The housing of a three-jaw air gripper (2,000 a year) holds 10 bar in proof. From its base, it takes a 42 mm spigot (1.5 high), M5 screws on a 53 mm circle (front: between jaws; back: under them), and two opposite 4 mm dowels on it, one 22.5 degrees off a jaw; a cap sealed at 41 on a 42 mm DIN 472 ring; a 40 mm piston sweeping 9.5 to 25.2, whose 21 mm cup stops at 19.5; its sealed 12 mm rod, with three 7.6 mm arms sweeping 28.5 to 41.5 within radius 15.5; three jaws at 120 degrees, feet 16 by 7 from 32 up, necks 8 wide, sliding out 4 mm from radius 6.5, each with 156 N at 77; and a 2 mm cover, 30.7 across, flush at 44, on M2.5 screws at radius 10.5. M5 air fittings and magnetic switches (6.4 groove, 5 mouth) go outside.

The switch grooves run the full height, so I put four of them in an extruded 6061-T6 section, 62 across, and machine the rest. Hard anodising gives the bore and jaw slots a sliding surface.

The rod's guide hangs into the piston's cup. It is 8.7 long and ends at 19.5 as the piston's stop, while the wall above the cylinder is only 2.2 at the arms' pockets. Two cones, 42 to 41 and 41 to 40, lead in the seals.

At 10 bar that wall, taken as 2.2 thick all over, sees 0.75 × 1.0 × 20² / 2.2² = 62 MPa from air above the piston. Air below the piston loads it more: the piston then presses on the guide with 1.0 × π/4 × 40² = 1257 N, and the wall, clamped at 40 across and kept flat by the guide at 20, sees 0.405 × 1257 / 2.2² = 105 MPa at the guide's root. 6061-T6 yields at about 240 MPa, so the wall holds.

Each jaw runs in a T-slot under up to 5 mm of roof. The slot's inner end is round, like its cutter, and that leaves about 1.1 mm beside the cover's threads. Screws from the front sit 9 deep in seats open to the outside; those from behind get M5 threads 10 deep under the jaws.

CAD program (CadQuery, mm):

```python
"""Body."""

import math
import cadquery as cq

JAW_ANGLES = (90, 210, 330)
MOUNT_ANGLES = tuple((a + 60) % 360 for a in JAW_ANGLES)  # mounting holes and cover screws lie between the jaws
EDGE = 0.3  # broken edges
PITCH = {2.5: 0.45, 4: 0.7, 5: 0.8}  # ISO metric coarse threads
RUN_OUT = 2  # pitches drilled past a blind thread
MOUTH = 0.6  # a thread's countersink is this much wider than the thread
BODY_D, BODY_H = 62, 44
BODY_CHAMFER = 3.5
GROOVE_ANGLES = tuple(a + side * 20 for a in MOUNT_ANGLES[1:] for side in (-1, 1))
GROOVE_W, GROOVE_MOUTH = 6.4, 5  # square groove for D-Y59 pattern magnetic switches
GROOVE_FLOOR, GROOVE_LIP = 24.7, 29.2  # from the axis
GROOVE_R = 0.3
MOUNT_PCD, MOUNT_D = 53, 5.5  # for M5 socket screws, ISO 4762
MOUNT_SEAT_W, MOUNT_SEAT_DEPTH = 9.5, 9
MOUNT_SEAT_MOUTH = math.sqrt(BODY_D**2 - MOUNT_SEAT_W**2) / 2  # where a seat's flanks meet the outside
BASE_THREAD, BASE_THREAD_DEPTH = 5, 10
PIN_D, PIN_DEPTH, PIN_SLOT_L = 4, 4, 5  # H9 hole and slot for ISO 2338 dowels
PIN_DRILL_D, PIN_DRILL_DEPTH = 3.8, 4.6  # ahead of the reamer
PIN_ANGLE = JAW_ANGLES[2] - 22.5  # the slot lies opposite
OPEN_PORT = (180, 9)  # angle, height
CLOSE_PORT = (120, 25.2)
PORT_THREAD, PORT_DEPTH = 5, 6  # M5 x 0.8 air port
PORT_FACE_D, PORT_FACE_R = 12, 30.3  # spot face for the gasket and hexagon of an M5 push-in fitting
ORIFICE_D = 1.5
SLOT_Z, SLOT_W, SLOT_H = 32, 16, 7  # the T-slot's floor, width and height
SLOT_END, SLOT_END_R = 3, 7  # its inner end, round like the T-slot cutter
NECK_SLOT_W = 8.4
ROOF_CHAMFER = 0.4  # clears the radius at the root of the jaw's neck
CHAMBER_D, CHAMBER_Z = 15, 28.2
CHAMBER_REACH = 20  # each wedge has a pocket under its jaw
BORE_D, BORE_TOP = 40, 26  # fine-bored, and polished to Ra 0.2 after anodising
RECESS_D, RECESS_DEPTH = 42, 2  # H9 centring recess
RING_GROOVE_D, RING_GROOVE_W = 44.5, 1.85  # DIN 472; the land under it is the recess's 2 in place of the standard's 3.8
CAP_LEAD_Z, CAP_LEAD_L = 4.4, 1.4  # a cone of 20 degrees, which leads in the cap's O-ring and stops the cap
CAP_BORE_D = 41  # the cap's O-ring and the opening port lie in it; the piston's seal passes clear
BORE_LEAD_Z, BORE_LEAD_L = 9.9, 1.8  # a cone of 15 degrees, which leads in the piston's seal
GUIDE_D, GUIDE_Z = 20, 19.5  # the rod's guide hangs from the wall into the piston, and is its upper stop
ROD_BORE_D = 12
ROD_SEAL_D = 16
SEAL_GROOVE_W = 2.65  # for the rod seal and the piston seal
ROD_GROOVE_Z = GUIDE_Z + 1  # low in the guide: the long land above it takes the wedges' side load
COVER_SEAT_D, COVER_T = 31, 2
COVER_Z = BODY_H - COVER_T
SCREW_PCD = 21
SCREW_D = 2.5
SCREW_THREAD_DEPTH = 5
OUTWARD = (False, True, False)  # a box that runs outward along x and up from its origin


def turned(tool, angles):
    """Copies of a tool, turned about the body's axis."""
    copies = cq.Workplane()
    for angle in angles:
        copies = copies.union(tool.rotate((0, 0, 0), (0, 0, 1), angle))
    return copies


def core_d(thread):
    return thread - PITCH[thread]


def drilled_depth(thread, depth):
    return depth + RUN_OUT * PITCH[thread]


def revolved(points, arc=360):
    """A round piece, from the (radius, z) corners of its half section."""
    return cq.Workplane("XZ").polyline(points).close().revolve(arc, (0, 0, 0), (0, 1, 0))


def cone(bottom_r, top_r, height):
    """A cone that stands on the origin."""
    return revolved([(0, 0), (bottom_r, 0), (top_r, height), (0, height)])


def tapped_hole(thread, depth):
    """A blind tapped hole down from the origin: countersink, thread, and the drill's run-out."""
    r, core, floor = thread / 2, core_d(thread) / 2, -drilled_depth(thread, depth)
    return revolved([(0, 0), (r + MOUTH / 2, 0), (r, -MOUTH / 2), (r, -depth), (core, -depth), (core, floor), (0, floor)])


def edge_break(start, width, radius):
    """What breaks the top edge of a slot that runs outward along x from start, with corners of that radius."""
    inside = 0.1
    length = BODY_D / 2
    sections = [
        cq.Sketch().rect(length, width + 2 * grow).vertices().fillet(radius + grow)
        .moved(cq.Location(cq.Vector(start - grow + length / 2, 0, z)))
        for z, grow in ((BODY_H - EDGE - inside, -inside), (BODY_H + inside, EDGE + inside))
    ]
    return cq.Workplane().placeSketch(*sections).loft(ruled=True)


def extruded_body():
    """The extruded section: a round with four switch grooves."""
    groove = (
        cq.Workplane(origin=(GROOVE_FLOOR, 0, 0))
        .box(GROOVE_LIP - GROOVE_FLOOR, GROOVE_W, BODY_H, centered=OUTWARD)
        .union(cq.Workplane(origin=(GROOVE_FLOOR, 0, 0)).box(BODY_D / 2, GROOVE_MOUTH, BODY_H, centered=OUTWARD))
    )
    return (
        cq.Workplane()
        .circle(BODY_D / 2)
        .extrude(BODY_H)
        .rotate((0, 0, 0), (0, 0, 1), GROOVE_ANGLES[0])  # the circle starts in a groove, so that the outside is unbroken
        .cut(turned(groove, GROOVE_ANGLES))
        .edges("|Z")
        .fillet(GROOVE_R)
    )


outer, recess, bore, rod = BODY_D / 2, RECESS_D / 2, BORE_D / 2, ROD_BORE_D / 2
cap_bore, guide = CAP_BORE_D / 2, GUIDE_D / 2
ring_top, seal_top = RECESS_DEPTH + RING_GROOVE_W, ROD_GROOVE_Z + SEAL_GROOVE_W
seat, seat_arc = MOUNT_SEAT_W / 2, math.degrees(2 * MOUNT_SEAT_W / BODY_D)
mount_r = MOUNT_PCD / 2

body = extruded_body()
# the broad top chamfer and the broken base edge
body = body.cut(revolved([(outer - BODY_CHAMFER, BODY_H), (outer + 1, BODY_H), (outer + 1, BODY_H - BODY_CHAMFER - 1)]))
body = body.cut(revolved([(outer - EDGE, 0), (outer + 1, 0), (outer + 1, EDGE + 1)]))
# from the base up: centring recess, ring groove, cap's bore, cylinder, rod's guide with its seal groove, cam chamber, cover recess
body = body.cut(revolved([
    (0, 0), (recess + EDGE, 0), (recess, EDGE),
    (recess, RECESS_DEPTH), (RING_GROOVE_D / 2, RECESS_DEPTH), (RING_GROOVE_D / 2, ring_top), (recess, ring_top),
    (recess, CAP_LEAD_Z), (cap_bore, CAP_LEAD_Z + CAP_LEAD_L), (cap_bore, BORE_LEAD_Z), (bore, BORE_LEAD_Z + BORE_LEAD_L), (bore, BORE_TOP),
    (guide, BORE_TOP), (guide, GUIDE_Z), (rod + EDGE, GUIDE_Z), (rod, GUIDE_Z + EDGE),
    (rod, ROD_GROOVE_Z), (ROD_SEAL_D / 2, ROD_GROOVE_Z), (ROD_SEAL_D / 2, seal_top), (rod, seal_top),
    (rod, CHAMBER_Z - EDGE), (rod + EDGE, CHAMBER_Z), (CHAMBER_D / 2, CHAMBER_Z), (CHAMBER_D / 2, COVER_Z),
    (COVER_SEAT_D / 2, COVER_Z), (COVER_SEAT_D / 2, BODY_H - EDGE), (COVER_SEAT_D / 2 + EDGE, BODY_H), (0, BODY_H),
]))

# T-slots: the neck, the wedge's pocket under it, the guide for the foot, the chamfers on its roof
neck = cq.Workplane(origin=(0, 0, SLOT_Z)).box(BODY_D, NECK_SLOT_W, BODY_H - SLOT_Z, centered=OUTWARD)
pocket = (
    cq.Workplane(origin=(CHAMBER_REACH / 2, 0, CHAMBER_Z))
    .slot2D(CHAMBER_REACH, NECK_SLOT_W)
    .extrude(SLOT_Z - CHAMBER_Z)
)
foot = (
    cq.Workplane(origin=(SLOT_END, 0, SLOT_Z))
    .box(BODY_D, SLOT_W, SLOT_H, centered=OUTWARD)
    .edges("|Z")
    .fillet(SLOT_END_R)
)
roof_z, roof_w = SLOT_Z + SLOT_H, NECK_SLOT_W / 2 + ROOF_CHAMFER
roof = (
    cq.Workplane("YZ", origin=(SLOT_END, 0, 0))
    .polyline([
        (-roof_w, roof_z), (roof_w, roof_z),
        (roof_w - 2 * ROOF_CHAMFER, roof_z + 2 * ROOF_CHAMFER), (-roof_w + 2 * ROOF_CHAMFER, roof_z + 2 * ROOF_CHAMFER),
    ])
    .close()
    .extrude(outer)
)
for tool in (neck, pocket, foot, roof):
    body = body.cut(turned(tool, JAW_ANGLES))

# mounting holes, with screw seats that open to the outside; the flanks and the floor of each mouth have broken edges
flare = MOUNT_SEAT_MOUTH - EDGE
screw_seat = (
    cq.Workplane(origin=(0, 0, BODY_H - MOUNT_SEAT_DEPTH))
    .moveTo(mount_r, -seat)
    .lineTo(flare, -seat)
    .lineTo(flare + 2, -seat - 2)
    .lineTo(flare + 2, seat + 2)
    .lineTo(flare, seat)
    .lineTo(mount_r, seat)
    .threePointArc((mount_r - seat, 0), (mount_r, -seat))
    .close()
    .extrude(MOUNT_SEAT_DEPTH)
)
body = body.cut(turned(screw_seat, MOUNT_ANGLES))
seat_z = BODY_H - MOUNT_SEAT_DEPTH
floor_break = revolved([(outer - EDGE, seat_z), (outer - EDGE + 1, seat_z - 1), (outer - EDGE + 1, seat_z)], seat_arc)
body = body.cut(turned(floor_break, [a - seat_arc / 2 for a in MOUNT_ANGLES]))
mount_hole = cq.Workplane(origin=(mount_r, 0, 0)).circle(MOUNT_D / 2).extrude(BODY_H)
body = body.cut(turned(mount_hole, MOUNT_ANGLES))

# broken top edges of grooves, slots and seats
body = body.cut(turned(edge_break(GROOVE_FLOOR, GROOVE_W, GROOVE_R), GROOVE_ANGLES))
body = body.cut(turned(edge_break(CHAMBER_D / 2, NECK_SLOT_W, GROOVE_R), JAW_ANGLES))
seat_break = cone(seat - 1, seat + EDGE, EDGE + 1).translate((mount_r, 0, BODY_H - EDGE - 1))
body = body.cut(turned(seat_break, MOUNT_ANGLES))

# cover threads
cover_thread = tapped_hole(SCREW_D, SCREW_THREAD_DEPTH).translate((SCREW_PCD / 2, 0, COVER_Z))
body = body.cut(turned(cover_thread, MOUNT_ANGLES))

# base: threads, pin hole, locating slot and lead-ins
base_thread = (
    tapped_hole(BASE_THREAD, BASE_THREAD_DEPTH)
    .rotate((0, 0, 0), (1, 0, 0), 180)
    .translate((mount_r, 0, 0))
)
body = body.cut(turned(base_thread, JAW_ANGLES))
pin_hole = cq.Workplane(origin=(mount_r, 0, 0)).circle(PIN_D / 2).extrude(PIN_DEPTH)
pin_slot = cq.Workplane(origin=(-mount_r, 0, 0)).slot2D(PIN_SLOT_L, PIN_D).extrude(PIN_DEPTH)
pin_lead = cone(PIN_D / 2 + EDGE, PIN_D / 2 - 1, EDGE + 1).translate((mount_r, 0, 0))
pin_drill = cq.Workplane(origin=(mount_r, 0, 0)).circle(PIN_DRILL_D / 2).extrude(PIN_DRILL_DEPTH)
for tool in (pin_hole, pin_slot, pin_lead, pin_drill):
    body = body.cut(turned(tool, [PIN_ANGLE]))
mount_lead = cone(MOUNT_D / 2 + EDGE, MOUNT_D / 2 - 1, EDGE + 1).translate((mount_r, 0, 0))
body = body.cut(turned(mount_lead, MOUNT_ANGLES))

# air ports: spot face, thread, orifice into the cylinder
spot_face = cq.Workplane().circle(PORT_FACE_D / 2).extrude(outer - PORT_FACE_R + 1)
orifice = cq.Workplane().circle(ORIFICE_D / 2).extrude(-(PORT_FACE_R - bore + 1))
for angle, height in (OPEN_PORT, CLOSE_PORT):
    for tool in (spot_face, tapped_hole(PORT_THREAD, PORT_DEPTH), orifice):
        placed = tool.rotate((0, 0, 0), (0, 1, 0), 90).translate((PORT_FACE_R, 0, height))
        body = body.cut(turned(placed, [angle]))

result = body
```
